A 2 g servo tilts the camera of a small quadcopter through a gear train. This is the gear on the servo's shaft. Heights are from the servo's face.

- Shaft: 3.0 mm thick with one flat 1.1 mm from its axis, standing 3.9 mm out.
- Mating gear: PA6, 18 teeth, module 0.5, pressure angle 20°, at a centre distance of 9.0 mm. Its teeth lie between 1.7 and 4.1 mm.
- A fixed rib crosses the shaft's line at 4.45 mm.
- The servo stalls at 0.02 N m and sweeps 110° in use.
- It must stay on without a screw and must not slip.
- Assemblers must be able to set the train to its start position by eye.
- Runs dry or lightly greased; 100,000 a year.

The centre distance and the mating gear settle the teeth: 18 of module 0.5, on a 9 mm pitch circle. At stall they carry 0.02 N m / 4.5 mm = 4.4 N. Over a 2.4 mm face that bends a tooth to roughly 12 MPa, so a moulded plastic gear is enough. I choose acetal because it runs well against nylon.

- The bore is 0.09 mm tighter than the shaft and has the same flat. The press fit holds the gear on, and the flat carries the torque: at stall its edge bears about 16 MPa, which acetal stands.
- A 5.2 mm hub extends 1.4 mm toward the servo and lengthens the grip. It stops 0.3 mm short of the servo's face.
- The outer face lies 0.35 mm from the rib, which keeps the gear from walking off.
- A dimple on that face points at the mating gear in the start position.
- The gate is on the outer face, away from the teeth.

CAD program (build123d, mm):

```python
"""Tilt pinion. Pressed on the servo's flatted output. z = 0 is the inner face of the teeth, 1.7 from the servo's face, and +z points away from the servo."""

import math
from build123d import *

DRAFT = 1.0
MODULE = 0.5
GEAR_TEETH = 18
GEAR_X = 14.3
GEAR_W = 2.4
SERVO_FACE = 12.6
SPLINE_D = 3
SPLINE_FLAT = 1.1
CUT = Mode.SUBTRACT


def lean(height, degrees=DRAFT):
    return abs(height) * math.tan(math.radians(degrees))


def rect(x0, x1, y0, y1, r=0):
    return [(x0, y0, r), (x1, y0, r), (x1, y1, r), (x0, y1, r)]


def inset_corners(corners, inset):
    """The corners (x, y, radius) of an outline after every side has moved in by inset."""
    points = [Vector(c[0], c[1]) for c in corners]
    turn = math.copysign(1, sum(a.cross(b).Z for a, b in zip(points, points[1:] + points[:1])))
    moved = []
    for k, corner in enumerate(corners):
        u, v = (points[k] - points[k - 1]).normalized(), (points[(k + 1) % len(points)] - points[k]).normalized()
        point = points[k] + Vector(-u.Y - v.Y, u.X + v.X) * (turn * inset / (1 + u.dot(v)))
        radius = corner[2] if len(corner) > 2 else 0
        moved.append((point.X, point.Y, radius and max(radius - inset * math.copysign(1, u.cross(v).Z * turn), 0.4)))
    return moved


def outline(corners, inset=0.0):
    """A closed wire of lines and corner arcs."""
    corners = inset_corners(corners, inset)
    points, bends, edges = [Vector(c[0], c[1]) for c in corners], [], []
    for k, (point, corner) in enumerate(zip(points, corners)):
        u, v = (points[k - 1] - point).normalized(), (points[(k + 1) % len(points)] - point).normalized()
        half, r = math.acos(u.dot(v)) / 2, corner[2]
        bends.append((point + u * (r / math.tan(half)), point + (u + v).normalized() * (r / math.sin(half) - r), point + v * (r / math.tan(half)), r))
    for bend, after in zip(bends, bends[1:] + bends[:1]):
        if bend[3]:
            edges.append(Edge.make_three_point_arc(*bend[:3]))
        if (after[0] - bend[2]).length > 1e-5:
            edges.append(Edge.make_line(bend[2], after[0]))
    return Wire(edges)


def turned(profile, x=0, y=0, plane=Plane.XY):
    """A profile of (radius, height) turned about the upright through x, y."""
    face = Face(Wire.make_polygon([(r, 0, z) for r, z in profile]))
    return Solid.revolve(face, 360, Axis.Z).moved(plane.location * Pos(x, y))


def peg(x, y, d, root, tip, degrees=0.6, plane=Plane.XY):
    """A boss, or the pin that cores a hole: d at its tip, thicker at its root."""
    return turned([(0, root), (d / 2 + lean(tip - root, degrees), root), (d / 2, tip), (0, tip)], x, y, plane)


def polar(r, degrees):
    return r * math.cos(math.radians(degrees)), r * math.sin(math.radians(degrees))


def gear_face(teeth, cut=None, first=0.0):
    """Involute teeth of 20 degrees with 0.08 of backlash; a sector has only cut of them, from the angle first."""
    pitch = MODULE * teeth / 2
    base, tip, root = pitch * math.cos(math.radians(20)), pitch + MODULE, pitch - 1.25 * MODULE
    involute = lambda r: math.degrees(math.sqrt((r / base) ** 2 - 1) - math.acos(base / r))
    half = lambda r: 90 / teeth - math.degrees(0.02 / pitch) + involute(pitch) - involute(max(r, base))
    edges, middles = [], [first + 360 * k / teeth for k in range(cut or teeth)]
    for k, a in enumerate(middles):
        up, down = ([polar(r, a + way * half(r)) for r in (root, base, pitch + 0.1, tip)] for way in (-1, 1))
        edges += [Edge.make_line(*up[:2]), Edge.make_three_point_arc(*up[1:]), Edge.make_line(up[3], down[3]), Edge.make_three_point_arc(*down[:0:-1]), Edge.make_line(down[1], down[0])]
        if not cut or k < cut - 1:
            edges.append(Edge.make_line(down[0], polar(root, a + 360 / teeth - half(root))))
    if cut:
        edges += [Edge.make_line(edges[-1] @ 1, (0, 0)), Edge.make_line((0, 0), edges[0] @ 0)]
    return Face(Wire(edges))


def timing_marks(teeth, *sides):
    """Dimples that stand in one line when the camera is level and the servo at the start of its travel."""
    return [peg(side * (MODULE * teeth / 2 - 1.4), 0, 0.7, GEAR_W + 0.1, GEAR_W - 0.3, 15) for side in sides]


def spline_face(more=0.0):
    return Face(Wire.make_circle(SPLINE_D / 2 + more)) & Face(outline(rect(-2, 2, -2, SPLINE_FLAT + more)))


with BuildPart() as pinion:
    with BuildSketch():
        add(gear_face(GEAR_TEETH, first=180 / GEAR_TEETH))
    extrude(amount=GEAR_W)
    with BuildSketch():
        Circle(2.6)
    extrude(amount=SERVO_FACE + 0.3 - GEAR_X)
    extrude(spline_face(-0.045), amount=5, both=True, mode=CUT)
    add(timing_marks(GEAR_TEETH, -1), mode=CUT)

result = pinion.part
```
